In the arm of an animatronic figure, a servo turns a crank that works the elbow. Side pull on the crank would tilt the servo's shaft. This part gives the crank a second support on the far side.

Datum: the crank's free face, on the servo's axis.

- Crank: fixed to the servo's disc by two M3 button-head screws on a 22 mm circle. The same screws should hold this part.
- Support: a ball bearing with an 8 mm bore, from 18.5 to 23.5 mm above the datum. The servo must take no end thrust from it.
- Load: up to 350 N sideways at the bearing.
- Room: a 15 mm coil spring crosses at one end of the travel. Its centre line is 9.75 mm above the datum and 16.9 mm from the axis. The nearer of the crank's screws then lies 7.1 mm from the axis towards the spring.
- Part-turn motion, indoors. Four a year.

A stub with a flange does this job, turned from C45 in one piece so that journal and flange run true.

The spring sets the shape. Its lower side is 2.25 mm above the crank, so the 30 mm flange is only 2 mm thick and passes beneath it. Its near side comes within 9.4 mm of the axis. A 10 mm stem leaves 4.4 mm there.

The stem's root is 19 mm from the bearing's middle: 350 N x 19 mm = 6.7 N m, or 68 MPa on a 10 mm round. C45 carries that easily.

The flange is the weaker section, and as drawn it is too weak for the load. Tilting about the flange's far edge, the load pulls one screw with 350 N x 21 mm / 26 mm = 283 N, and presses the far edge on the crank as hard. The screw is 6 mm from the stem, so a strip of flange as wide as the stem is bent with 1.7 N m, or about 255 MPa. The far edge is 10 mm from the stem: 2.8 N m, or about 425 MPa. Normalised C45 yields at about 305 MPa, so the flange may stay bent.

It must get a collar round the stem's root, 15 mm across and up to 4 mm above the datum. Then 7.5 mm of thin flange is left towards the far edge: 283 N x 7.5 mm = 2.1 N m on a strip 15 mm wide, or about 212 MPa. The collar ends 7.5 mm from the axis; the screws' heads begin at 8.15 mm and the spring at 9.4 mm, so it clears both.

The end is 7.98 mm across, to slide into the bearing with retaining compound. Its shoulder stops at 18 mm, 0.5 mm short of the bearing, so no thrust reaches the servo. Two 3.2 mm holes take the crank's own screws. Their heads rise to 3.65 mm, above the spring's lower side, but reach only 9.9 mm towards it; at that height its coils begin 12.5 mm out.

CAD program (CadQuery, mm):

```python
"""Crank journal."""

import cadquery as cq

BF688_BORE, BF688_WIDTH = 8, 5
BOND = 0.02
SERVO_HORN, SERVO_HORN_D, SERVO_HORN_PCD = 22.5, 30, 22
FRAME_GAP = 46
CRANK_T = 4

JOURNAL_T, JOURNAL_D = 2, 10
JOURNAL_L = FRAME_GAP - SERVO_HORN - CRANK_T + BF688_WIDTH - 1
JOURNAL_NECK = JOURNAL_L - BF688_WIDTH - 0.5
JOURNAL_PROFILE = [
    (0, 0),
    (SERVO_HORN_D, 0),
    (SERVO_HORN_D, JOURNAL_T),
    (JOURNAL_D, JOURNAL_T),
    (JOURNAL_D, JOURNAL_NECK),
    (BF688_BORE - BOND, JOURNAL_NECK),
    (BF688_BORE - BOND, JOURNAL_L - 0.5),
    (BF688_BORE - 1, JOURNAL_L),
    (0, JOURNAL_L),
]

horn_holes = (
    cq.Workplane("XY")
    .pushPoints([(0, SERVO_HORN_PCD / 2), (0, -SERVO_HORN_PCD / 2)])
    .circle(3.2 / 2)
    .extrude(JOURNAL_T)
)

result = (
    cq.Workplane("XZ")
    .polyline([(d / 2, z) for d, z in JOURNAL_PROFILE])
    .close()
    .revolve(360, (0, 0, 0), (0, 1, 0))
    .cut(horn_holes)
)
```
